Design the pipe that takes hot refrigerant from the upper of two compressors down to the place where the installer brazes on the site's 1-1/8 in (28.6 mm) copper line. One per unit, 1,000 a year.

Datum: the bottom of the compressor's discharge socket, which is 20 mm deep and opens level towards the rear. The site joint is 360 mm behind it, 145 mm to the right and 1,540 mm lower, and the pipe must arrive there pointing straight down. A sheet bulkhead stands 190 mm to the right of the datum. Cushioned clips on it hold the pipe's axis 45 mm off the sheet, at 370, 870 and 1,370 mm below the datum. The compressor stands on rubber and shakes as it starts. The gas is at up to 21.7 bar, and the pipe must hold three times that. Oil travels with the gas and shouldn't collect.

Copper of the site line's own size, 28.6 mm with a 1.3 mm wall, lets both ends be torch brazed in the ordinary way. At 65 bar the wall carries 6.5 x 26 / 2.6 = 65 MPa, far below copper's strength even when soft.

From the socket the pipe runs 360 mm straight back, turns down to the right at 45°, and then drops 1,395 mm to the site joint. The slanting leg covers the 145 mm sideways. After the first run nothing is level, so oil keeps draining. It also takes one 90° and one 45° bend, where a level crossing would need two of 90°.

The first clip sits below the slanting leg. The run back and the slant are therefore free to flex when the compressor rocks, which spares the brazed joint.

Both bends have a 57.2 mm centreline radius, twice the diameter, and are made on a mandrel bender. The lower end stays straight for the installer's coupling.

The model, in CadQuery:

```python
"""Upper hot gas line."""

import math

import cadquery as cq

PANEL = 26
NARROW = 25
BAY_W = 330  # compressor bay, between its posts
BULKHEAD_X = PANEL + 2 * NARROW + BAY_W
POST_X = (PANEL + NARROW / 2, BULKHEAD_X - NARROW / 2)
BAY_X = (POST_X[0] + POST_X[1]) / 2
SHELF_Z = 1200
GAS_D = 28.6
GAS_WALL = 1.3
COMPRESSOR_Y = 205
MOUNT_H = 30
DISCHARGE_PORT = (150, 460)
PORT_DEPTH = 20
RISER_Y = 720
STUB_Z = 150
STAND_OFF = 45

RISER_X = BULKHEAD_X - STAND_OFF
PORT_Y = COMPRESSOR_Y + DISCHARGE_PORT[0] + 25 - PORT_DEPTH
PORT_Z = SHELF_Z + MOUNT_H + DISCHARGE_PORT[1]
DISCHARGE = [
    cq.Vector(BAY_X, PORT_Y, PORT_Z),
    cq.Vector(BAY_X, RISER_Y, PORT_Z),
    cq.Vector(RISER_X, RISER_Y, PORT_Z + BAY_X - RISER_X),
    cq.Vector(RISER_X, RISER_Y, STUB_Z),
]
radius = 2 * GAS_D

points = [point - DISCHARGE[0] for point in DISCHARGE]

# centre line: straight runs joined by tangent bends
edges = []
start = points[0]
for before, corner, after in zip(points, points[1:], points[2:]):
    u = (corner - before).normalized()
    v = (after - corner).normalized()
    setback = radius * math.tan(u.getAngle(v) / 2)
    bend_start = corner - u * setback
    bend_end = corner + v * setback
    edges.append(cq.Edge.makeLine(start, bend_start))
    edges.append(cq.Edge.makeTangentArc(bend_start, u, bend_end))
    start = bend_end
edges.append(cq.Edge.makeLine(start, points[-1]))
path = cq.Wire.assembleEdges(edges)

result = (
    cq.Workplane("ZX")
    .circle(GAS_D / 2)
    .circle(GAS_D / 2 - GAS_WALL)
    .sweep(path)
)
```
